A 9.5 kg drone stands on two legs, and this is the long member of each. It leans 13° from the vertical, in the plane across the aircraft, and joins a sleeve under the hub to a fitting on the skid.

- Top: a sleeve of 25.1 mm bore, 28 mm deep, with a cross hole for an M3 bolt, 14 mm from its mouth and running fore and aft.
- Bottom: a cup of 25.2 mm bore, 20 mm deep, slit and pinched shut.
- The two floors are 346 mm apart.

The skid's axis is 332 mm from the sleeve's mouth. In a heavy landing it brings 190 N upwards and 95 N of drag fore and aft. The leg may break in an emergency descent, so it should be cheap and quick to replace. We expect to make ten a year.

Landing bends the strut most at the sleeve's mouth. Across the aircraft, the lean turns 190 N into 43 N, which gives 14 N m. The drag gives 95 x 0.332 = 32 N m fore and aft. Together they make 35 N m.

A G10 tube of 25 x 23 mm has a section modulus of 435 mm³, so the stress is about 80 MPa. That leaves a fair margin for glass laminate, and a broken strut is replaced by a sawn length with one hole. Carbon would be stiffer, but the price is hard to defend in a piece that is allowed to break.

I saw it to 346 mm, so that it seats on both floors. A 3.4 mm hole crosses both walls 14 mm from the top. There it lies inside the sleeve, where the sleeve already shares the bending. The lower end stays plain, because the cup grips it all round.

The model, in OpenSCAD:

```openscad
// Strut.

$fn = 96;
eps = 0.01;

M3_CLEAR = 3.4;
TUBE_D = 25;
TUBE_WALL = 1;
TEE_SEAT = 14;
SLEEVE_S = 332;
SLEEVE_BORE_L = 28;
CROSS_BOLT = 14;

STRUT_L = SLEEVE_S + SLEEVE_BORE_L - TEE_SEAT;
STRUT_HOLE = SLEEVE_S + CROSS_BOLT - TEE_SEAT;

// A plain tube, along z.
module tube(diameter, wall, length) {
    linear_extrude(length)
        difference() {
            circle(d = diameter);
            circle(d = diameter - 2 * wall);
        }
}

difference() {
    tube(TUBE_D, TUBE_WALL, STRUT_L);
    translate([0, 0, STRUT_HOLE])
        rotate([90, 0, 0])
            cylinder(d = M3_CLEAR, h = TUBE_D + 2 * eps, center = true);
}
```
